Between two neighbouring coil bobbins there's an open seam, facing the floor of the stator's slot. Something must cover that floor, so that the way from wire to iron over any surface is at least 3 mm.

The floor is flat, 4.8 mm wide and 17.5 mm from the motor's axis; the core is 76 mm long. The nearest wire at the seam is 19.3 mm from the axis. The bobbins' inner cheeks end there at 18.4 mm, and from the seam it's 2.4 mm along their inner face to the bare tooth. A separator between the coils ends at 17.85 mm, straight above the floor's middle. The piece is pushed in from the front, after the winding is in place, until it meets a lip 3 mm beyond the core's rear end. Resin then fixes it. The winding may reach 134 °C, and the drive trips at 140. Twelve slots a motor make 120,000 pieces a year.

Only 0.35 mm is free between floor and separator, so this is a film: a laminate of PET and aramid, 0.25 mm thick, which leaves 0.1 mm to slide in and is stiff enough to push.

The strip is 4.4 mm wide, 0.2 short of each side of the floor. From the wire a spark would creep about 1.55 mm down the seam and then 2.2 mm to the strip's edge, together over 3.7. The shortest way passes the strip by: 0.9 mm down the seam to the cheek's inner face and 2.4 mm along that face to the tooth, together 3.3, which is still enough. At 82 mm long it stands 3 mm out of both ends of the core when it rests on the lip. The corners have a 1 mm round, so they don't catch on the way in.

A flat strip needs only a steel-rule die, with no folding. Plain PET would be over its limit here: its long-term rating is about 130 °C, 4 below what the winding may reach and 10 below the trip. The laminate is rated for 155 °C, 21 above what the winding may reach and 15 above the trip. The resin holds it in place as it ages.

CAD program (build123d, mm):

```python
"""Slot liner, drawn flat about its own middle: x runs across the slot's floor, y along the core, and z = 0 is the side that lies on the floor."""

from functools import cache
from build123d import *

FILM = 0.25  # laminate of PET and aramid, rated for 155 C
STRIP_R = 1
STRIP_L = 82
LINER_W = 4.4


def outline(corners, plane=Plane.XY):
    """A closed sketch through corners (x, y) or (x, y, radius)."""
    with BuildSketch(plane) as sketch:
        Polygon(*[c[:2] for c in corners], align=None)
        for radius in {c[2] for c in corners if len(c) > 2}:
            spots = [Vector(*c[:2]) for c in corners if c[2:] == (radius,)]
            fillet([v for v in sketch.vertices() if any((Vector(v) - s).length < 1e-4 for s in spots)], radius)
    return sketch.sketch


def film_strip(corners):
    with BuildPart() as strip:
        extrude(outline(corners), amount=FILM)
    return strip.part


def strip_outline(width, left=STRIP_L, right=STRIP_L):
    """Corners of a strip of film, with the lengths of its two sides."""
    return [(x * width / 2, y * length / 2, STRIP_R) for x, y, length in ((1, -1, right), (1, 1, right), (-1, 1, left), (-1, -1, left))]


@cache
def make_slot_liner():
    return film_strip(strip_outline(LINER_W))


result = make_slot_liner()
```
